- Carries one fixed support roller under a café robot, front or rear.
- Datum: the lowest point of the roller, at its middle; z up, x along its axis.
- Roller: 36 mm across, 20 mm wide, on a 4 × 28 mm steel pin at z 18.
- It goes into a well in the chassis from above. The well is 29.6 mm along x and 40.6 mm across, with its rim's top at z 38; its walls reach down to z 15 or lower.
- Two posts for tapping screws of 2.9 mm stand at x ±22, tops also at z 38.
- Up to 50 N upward, when somebody strikes the stop button above it.
- The robot crosses 10 mm sills, and the floor may be wet.
- 30 a year.

Two cheeks under a plate are enough, and at 30 a year they are powder-printed in PA12, which does not mind a wet floor.

The cheeks are 4 mm thick and leave 0.5 mm beside the roller. The 28 mm pin, when centred, bears on 3.5 mm of each, and at 50 N it presses on them with 50 / (2 × 3.5 × 4) = 1.8 MPa. Their lower edges taper to a rounded end at z 12, so they stay 2 mm above a 10 mm sill.

The pin passes through plain 4.2 mm holes and needs no clip. Once the fork is in its well, the well's walls stand 0.3 mm outside the cheeks and the pin cannot leave.

The 5 mm plate lies on the well's rim and clears the roller by 2 mm. The upward load therefore goes from the plate into the screws, through two ears with 3.4 mm holes at x ±22. With the screws out, fork and roller lift out together.

The model, in build123d:

```python
"""Roller fork."""

from build123d import *

ROLLER_D = 36
ROLLER_W = 20
FORK_HALF, FORK_Z, FORK_T, FORK_SCREW_X = (14.5, 20), 38, 5, 22
ROLLER_PIN = 4, 28
CLEAR_M3 = 3.4
UP = Align.CENTER, Align.CENTER, Align.MIN
CUT = Mode.SUBTRACT


def rods(d, z0, z1, places=((0, 0),), mode=Mode.ADD):
    with Locations(*[(x, y, min(z0, z1)) for x, y in places]):
        Cylinder(d / 2, abs(z1 - z0), align=UP, mode=mode)


def rods_x(d, x0, x1, places, mode=Mode.ADD):
    """Cylinders along x, at places (y, z)."""
    with Locations(*[((x0 + x1) / 2, y, z) for y, z in places]):
        Cylinder(d / 2, abs(x1 - x0), rotation=(0, 90, 0), mode=mode)


def block(xs, ys, zs, mode=Mode.ADD):
    with Locations(tuple(sum(span) / 2 for span in (xs, ys, zs))):
        Box(*(abs(b - a) for a, b in (xs, ys, zs)), mode=mode)


def span(middle, half):
    return middle - half, middle + half


def outline(*corners, plane=Plane.XZ):
    """A closed sketch; a third number rounds that corner."""
    with BuildSketch(plane) as sketch:
        Polygon(*[corner[:2] for corner in corners], align=None)
        for x, y, radius in (corner for corner in corners if len(corner) == 3):
            fillet(sketch.vertices().sort_by_distance((x, y, 0))[0], radius)
    return sketch.sketch


def slab(width, length, radius, z0, z1, centre=(0, 0), mode=Mode.ADD):
    with BuildSketch(Plane.XY.offset(z0)) as sketch:
        with Locations(centre):
            RectangleRounded(width, length, radius)
    extrude(sketch.sketch, z1 - z0, mode=mode)


x, y = FORK_HALF
axis = ROLLER_D / 2
with BuildPart() as fork:
    extrude(outline((-y, FORK_Z), (-y, axis + 4), (-5, axis - 6, 5), (5, axis - 6, 5), (y, axis + 4), (y, FORK_Z), plane=Plane.YZ), x, both=True)
    block(span(0, ROLLER_W / 2 + 0.5), span(0, y), (0, FORK_Z), CUT)
    slab(2 * x + 4.6, 2 * y + 4.6, 2, FORK_Z, FORK_Z + FORK_T)
    slab(2 * FORK_SCREW_X + 9, 9, 4.4, FORK_Z, FORK_Z + FORK_T)
    rods(CLEAR_M3, FORK_Z, FORK_Z + FORK_T, [(FORK_SCREW_X, 0), (-FORK_SCREW_X, 0)], CUT)
    rods_x(ROLLER_PIN[0] + 0.2, -x, x, [(0, axis)], CUT)

result = fork.part
```
